In a slotted air cylinder two bands close the slot, and this guide parts them ahead of the moving web, one guide at each end. Lengths are from the carriage's middle, heights from the bore's axis. The guide is held on a ledge of the web, from 34 to 44 mm along and 17 to 23 mm high, with an M2 thread at 39 mm and a 2 mm radius at its upper root. It runs in a slot 6.5 mm wide. Below the ledge the web ends at 30 mm along; there the sealing band enters a tunnel whose roof is 13.1 mm high. The steel strip above must rise from 26.35 mm at 58 mm along to 31.05 mm at 35 mm. The sealing band below, 2.4 mm high, must drop 6.2 mm between 60 and 36 mm along, from a top at 18.4 mm, and bend no tighter than 40 mm at its underside. Speeds reach 1 m/s with light contact. 10,000 a year.

Both bands rub on the guide, so it is moulded in acetal. Its top follows the strip's slope and starts to round toward the level with 60 mm. It ends within that round, 30.77 mm high, and the strip arches up the last 0.28 mm by its own stiffness. Its sole follows the band's top and turns it level on the band's own curve, so that the band isn't kinked. The nose ends at 56 mm, before either band has met its track.

At 6.1 mm wide it has 0.2 mm of play a side in the slot. Jaws take the ledge with 0.1 mm of play below, and carry the band's push. A 2 mm chamfer clears the ledge's rounded root. The M2 screw only keeps the guide from sliding off; its head sits in a 4.4 mm counterbore, under the strip, on 3.2 mm of plastic.

It is moulded on its side. Pockets from both flanks leave a 2.2 mm web and 1.4 mm rims, so that the running faces don't sink.

The model, in FreeCAD:

```python
"""Strip guide. Its jaws take a ledge of the web. Its top lifts the strip; its sole peels the band out and turns it level on the band's own radius, clear of the tunnel."""

import math
import FreeCAD as App
import Part
from FreeCAD import Vector

BORE = 32
LEAD_IN = 0.4
MOULD_DRAFT = 0.6
BARREL_W = 53
TOP = BARREL_W / 2
STRIP_RECESS = 0.15
STRIP_Z = TOP - STRIP_RECESS
ARCH_H, ARCH_TOP_X, ARCH_FOOT_X, ARCH_R = 4.7, 35, 58, 60
BAND_TOP = 18.4
DIP, DIP_LOW_X, DIP_HIGH_X, DIP_R = 6.2, 36, 60, 40
DIP_ANGLE = math.degrees(math.atan2(DIP, DIP_HIGH_X - DIP_LOW_X))
TUNNEL_L = 60
WEB_L = 68
LEDGE_L = 10
LEDGE_LOW = 17
LEDGE_TOP = 23
WEB_END_R = 2
GUIDE_W, GUIDE_TIP_X, GUIDE_WEB, GUIDE_RIM, GUIDE_PLAY, JAW_PLAY = 6.1, 56, 2.2, 1.4, 0.25, 0.1
GUIDE_SEAT_Z = 26.2
GUIDE_SEAT_D, GUIDE_HOLE_D = 4.4, 2.4  # counterbore to DIN 974 and hole to ISO 273, for M2
GUIDE_SCREW_X = (WEB_L + LEDGE_L) / 2


def slope(degrees):
    return math.tan(math.radians(degrees))


def outline(corners, y, grow=0):
    """A wire at y through counterclockwise corners (x, z) or (x, z, radius), offset outwards by grow."""
    points = [Vector(corner[0], y, corner[1]) for corner in corners]
    bends = []
    for i, corner in enumerate(corners):
        before = (points[i] - points[i - 1]).normalize()
        after = (points[(i + 1) % len(points)] - points[i]).normalize()
        out = Vector(before.z + after.z, 0, -before.x - after.x)
        point = points[i] + out * (grow / (1 + before.dot(after)))
        if len(corner) == 2:
            bends.append([point])
            continue
        convex = before.x * after.z - before.z * after.x > 0
        radius = corner[2] + (grow if convex else -grow)
        half_turn = before.getAngle(after) / 2
        reach = radius * math.tan(half_turn)
        middle = point + (after - before).normalize() * (radius / math.cos(half_turn) - radius)
        bends.append([point - before * reach, middle, point + after * reach])
    edges = []
    for i, bend in enumerate(bends):
        if len(bend) == 3:
            edges.append(Part.Arc(*bend).toShape())
        edges.append(Part.LineSegment(bend[-1], bends[(i + 1) % len(bends)][0]).toShape())
    return Part.Wire(edges)


def drafted(corners, y, length, taper):
    """A solid from the outline at y, along +y, narrowing by taper degrees."""
    return Part.makeLoft([outline(corners, y), outline(corners, y + length, -length * slope(taper))], True, True)


def dip_line(x):
    """Height of the band's underside on its slope, x from the carriage's middle."""
    return BORE / 2 - DIP * (DIP_HIGH_X - x) / (DIP_HIGH_X - DIP_LOW_X)


def arch_line(x):
    """Height of the strip's underside on its slope, x from the carriage's middle."""
    return STRIP_Z + ARCH_H * (ARCH_FOOT_X - x) / (ARCH_FOOT_X - ARCH_TOP_X)


def sole(x):
    return dip_line(x) + band / math.cos(math.radians(DIP_ANGLE))


tip, web, toe, band = GUIDE_TIP_X, WEB_L / 2 + GUIDE_PLAY, TUNNEL_L / 2 + GUIDE_PLAY, BAND_TOP - BORE / 2
heel, jaw, crown, level = web + LEDGE_L, LEDGE_LOW - JAW_PLAY, STRIP_Z + ARCH_H, BAND_TOP - DIP

# One half, from the middle plane to +y
body = drafted([(0, crown), (0, level), (DIP_LOW_X - band * slope(DIP_ANGLE / 2), level, DIP_R - band), (tip, sole(tip), 2), (tip, arch_line(tip), 2),
                (ARCH_TOP_X, crown, ARCH_R)], 0, GUIDE_W / 2, MOULD_DRAFT)
gap = drafted([(-1, level - 1), (toe + 1.5, level - 1), (toe, level + 0.5), (toe, jaw - LEAD_IN), (toe + LEAD_IN, jaw), (heel, jaw), (heel, LEDGE_TOP),
               (web + WEB_END_R, LEDGE_TOP), (web, LEDGE_TOP + WEB_END_R), (web, crown - 0.6), (web + 1, crown), (-1, crown + 1)], 0, GUIDE_W / 2, -MOULD_DRAFT)
half = body.cut(gap)

near, far, inner, boss = heel + GUIDE_RIM, tip - GUIDE_RIM, toe + GUIDE_RIM, GUIDE_SCREW_X + GUIDE_SEAT_D / 2 + 1
pockets = [[(near, sole(near) + GUIDE_RIM, 1), (far, sole(far) + GUIDE_RIM, 1), (far, arch_line(far) - GUIDE_RIM, 1), (boss, arch_line(boss) - GUIDE_RIM, 1),
            (boss, LEDGE_TOP + GUIDE_RIM, 1), (near, LEDGE_TOP + GUIDE_RIM, 1)],
           [(inner, level + GUIDE_RIM, 0.6), (GUIDE_SCREW_X, sole(GUIDE_SCREW_X) + GUIDE_RIM, 0.5), (GUIDE_SCREW_X, jaw - GUIDE_RIM, 0.5), (inner, jaw - GUIDE_RIM, 0.6)]]
for pocket in pockets:
    half = half.cut(drafted(pocket, GUIDE_WEB / 2, GUIDE_W, -2))

guide = half.fuse(half.mirror(Vector(0, 0, 0), Vector(0, 1, 0))).removeSplitter()
seat = Part.makeCylinder(GUIDE_SEAT_D / 2, crown - GUIDE_SEAT_Z, Vector(GUIDE_SCREW_X, 0, GUIDE_SEAT_Z))
hole = Part.makeCylinder(GUIDE_HOLE_D / 2, crown - LEDGE_TOP + 1, Vector(GUIDE_SCREW_X, 0, LEDGE_TOP - 1))
guide = guide.cut(seat).cut(hole)

result = guide
Part.show(result)
```
